This is the front of a box camera, and the lens hangs on it. Datum is the front face, on the optical axis. A 68 mm lens mount ring stands on that face. Behind it, 6 mm back, sits a bought prism block on a 48 x 26 mm plate, with screw holes 19 mm to each side and 2.5 mm dowel holes at (20.5, 7.5) and (-20.5, -7.5); ring and prism must share one centre. A 26 mm filter, 3 mm thick, sits in the light path. The camera's keel, 54 mm wide and 7 mm thick, ends 19 mm back with its middle 31.7 mm below the axis. Covers of 0.8 mm sheet, 70 x 72 mm outside, start 12.1 mm back. A push on the lens can put 6 N m on the keel joint. We build 150 a year.

Lens, prism and keel all locate on this piece, so it is one milling in 6061, with a 6 mm front wall that sets the distance from mount to prism. Two 2.5 mm dowels pass right through the wall and centre prism and ring on each other. The 26 mm opening also holds the filter.

Behind the wall a 58 x 56 mm pocket clears the prism. It leaves about 7 mm of metal below, where the keel butts against the frame. Four M2.5 screws in a row join them. Their lever to the keel's lower edge is only 3.5 mm, so 6 N m pulls each with 6 / 0.0035 / 4 = 430 N, or 127 MPa on 3.39 mm². Two screws would see double.

The last 7 mm is stepped in to 68.2 x 70.4 mm, so the covers slide over it and end flush with the 70 x 72 mm body. M2 threads in its top hold the upper one. The frame is tumbled, then painted with its fits masked.

CAD program (CadQuery, mm):

```python
"""Front frame. Two dowels through its wall centre the prism on the mount ring."""

from math import radians, tan
import cadquery as cq

PITCH = {2: 0.4}
GRIP = 0.01
CAMERA_W = 70
CAMERA_H = 72
CAMERA_R = 3
SKIN_T = 0.8
FRAME_L = 12
FRAME_EDGE = 1
BEZEL_L = 5
BEZEL_STEP = 0.5
FRAME_SPIGOT = 7
FRAME_WALL = 6
CAMERA_ROOM = (58, 56)
LIGHT_D = 26
KEEL_T = 7
KEEL_SCREW_X = 20
SKIN_SCREW_X = 24
KEEL_Y = -CAMERA_H / 2 + SKIN_T
MOUNT_SCREW_R = 27
PRISM_SCREW_X, FRAME_PINS, SMALL_PIN = 19, [(20.5, 7.5), (-20.5, -7.5)], (2.5, 12)

INNER_TOP = CAMERA_H / 2 - SKIN_T
KEEL_FRONT = -FRAME_L - FRAME_SPIGOT
FRAME_SCREWS = [(k * KEEL_SCREW_X / 5, KEEL_Y + KEEL_T / 2) for k in (-5, -2, 2, 5)]  # they carry the lens
PRISM_SCREWS = [(-PRISM_SCREW_X, 0), (PRISM_SCREW_X, 0)]
SKIN_SCREW_Z = -FRAME_L - FRAME_SPIGOT / 2


def block(w, h, r, top, bottom):
    """A centred block with rounded upright edges."""
    return (
        cq.Workplane("XY", origin=(0, 0, bottom))
        .rect(w, h)
        .extrude(top - bottom)
        .edges("|Z")
        .fillet(r)
    )


def skin_screw_hole(x):
    """A blind M2 thread, with the drill that goes first."""
    d, depth = 2, 4.2
    core, deep = d - PITCH[d], depth + 3 * PITCH[d]
    return (
        cq.Workplane("XY", origin=(x, INNER_TOP, SKIN_SCREW_Z))
        .polyline([
            (0, 0),
            (d / 2, 0),
            (d / 2, -depth),
            (core / 2, -depth),
            (core / 2, -deep),
            (0, -deep - core / 2 / tan(radians(59))),
        ])
        .close()
        .revolve(360, (0, 0), (0, 1))
    )


bezel = (
    block(CAMERA_W - 2 * BEZEL_STEP, CAMERA_H - 2 * BEZEL_STEP, CAMERA_R - BEZEL_STEP, 0, -BEZEL_L)
    .faces(">Z")
    .edges()
    .chamfer(FRAME_EDGE)
)
rim = block(CAMERA_W, CAMERA_H, CAMERA_R, -BEZEL_L, -FRAME_L)
spigot = block(CAMERA_W - 2 * SKIN_T - 0.2, 2 * INNER_TOP, CAMERA_R - SKIN_T + 0.3, -FRAME_L, KEEL_FRONT)
room = block(*CAMERA_ROOM, 5.5, -FRAME_WALL, KEEL_FRONT - FRAME_WALL)

part = cq.Workplane("XY").add(bezel.val()).union(rim).union(spigot).cut(room)

# light, mount and prism screws, frame screws, dowels
part = part.pushPoints([(0, 0)]).hole(LIGHT_D)
part = part.polarArray(MOUNT_SCREW_R, 45, 360, 4).hole(2.5)
part = part.pushPoints(PRISM_SCREWS).hole(2.5)
part = part.pushPoints(FRAME_SCREWS).cboreHole(2.9, 5, 5)
part = part.pushPoints(FRAME_PINS).hole(SMALL_PIN[0] - GRIP)

for x in (-SKIN_SCREW_X, SKIN_SCREW_X):
    part = part.cut(skin_screw_hole(x))

result = part
```
